Two parallel rods guide a robot's front bumper bar over a 29 mm stroke, out in the rain. From the mouth of the bar's socket, which is a 12 mm bore 29 mm deep, each rod runs back through two ball bushings. At rest, one of 16 mm bore covers 39.5 to 69.5 mm and one of 12 mm bore covers 138.5 to 166.5 mm; the rod moves back through both. A spring 16 mm outside pushes forward on a washer of 13 mm bore, whose front face lies at 72 mm. A cam with an M8 thread 16 mm deep seats at 167 mm. A blow at the bar's end that presses the springs over the full stroke bends each rod with 15 N m at the socket. The yearly number is 240.

Balls rolling on a wet shaft call for a surface that is hard and stainless. I turn the rod from 420 stainless, induction-harden both races to 54 HRC and grind them. Nose and thread stay soft, so that they don't turn brittle.

The front race is 16 mm up to 72 mm, and its end is the shoulder that the washer pushes on. The tail is 12 mm up to 167 mm, so both races reach past their bushings over the whole stroke. For 6 mm behind the shoulder the rod stays as turned, at 12.4 mm, which centres the washer and spares the wheel a tight corner.

The nose is 11.85 mm and 26 mm long. Its 0.15 mm of play in the socket is room for retaining compound. It is the weakest section in bending: 15 N m on 163 mm³ is 92 MPa. The M8 end is 13 mm long plus a lead-in, and includes a 2 mm groove at its root for the thread's run-out.

The model, in build123d:

```python
"""Bumper stay. Hardened and ground, it runs in two ball bushings; its tail carries the spring, and its M8 end the cam. Its nose is set in a socket, up to z = 0,
with retaining compound that cures while both stays stand in the guide"""

from build123d import *

BUMPER_MID_X = -625
STAY_D = 16
STAY_TAIL = 12
STAY_NOSE = 26
STAY_SOCKET = (-4, 25)
FRONT_BUSH = (24, STAY_D, 30)
NOSE_X = -561
GUIDE_L = 128
BASE = (Align.CENTER, Align.CENTER, Align.MIN)


def turned(*points, edge=0.5):
    """Half section through corners (diameter, z), listed anticlockwise; square outside corners get a lead-in chamfer."""
    spots, outline = [Vector(d / 2, z) for d, z in points], []
    for a, b, c in zip(spots[-1:] + spots, spots, spots[1:] + spots[:1]):
        u, v = (b - a).normalized(), (c - b).normalized()
        broken = edge and b.X > 0 and u.cross(v).Z > 0.99 and min((b - a).length, (c - b).length) > 2.5 * edge
        outline += [b - u * edge, b + v * edge] if broken else [b]
    return Plane.XZ * Face(Wire.make_polygon(outline))


def groove(d, z, width, outside=60):
    add(Solid.revolve(turned((d, z), (outside, z), (outside, z + width), (d, z + width), edge=0), 360, Axis.Z), mode=Mode.SUBTRACT)


STAY_X = BUMPER_MID_X + STAY_SOCKET[1]
GUIDE_DEPTH = FRONT_BUSH[2] + 2
CAM_X = NOSE_X + GUIDE_L
STAY_SHOULDER, STAY_END, STAY_SEAT, STAY_STOCK = NOSE_X + GUIDE_DEPTH + 1 - STAY_X, CAM_X - STAY_X, 6, 0.4
stock = 0

nose, front, tail = STAY_TAIL - 0.15, STAY_D + stock, STAY_TAIL + stock
with BuildPart() as p:
    revolve(turned((0, -STAY_NOSE), (nose, -STAY_NOSE), (nose, 0), (front, 0), (front, STAY_SHOULDER), (tail, STAY_SHOULDER), (tail, STAY_END), (8, STAY_END),
                   (8, STAY_END + 13), (6.2, STAY_END + 14), (0, STAY_END + 14)), Axis.Z)
    with Locations((0, 0, STAY_SHOULDER)):
        Cylinder((STAY_TAIL + STAY_STOCK) / 2, STAY_SEAT, align=BASE)
    groove(6.2, STAY_END, 2)

result = p.part
```
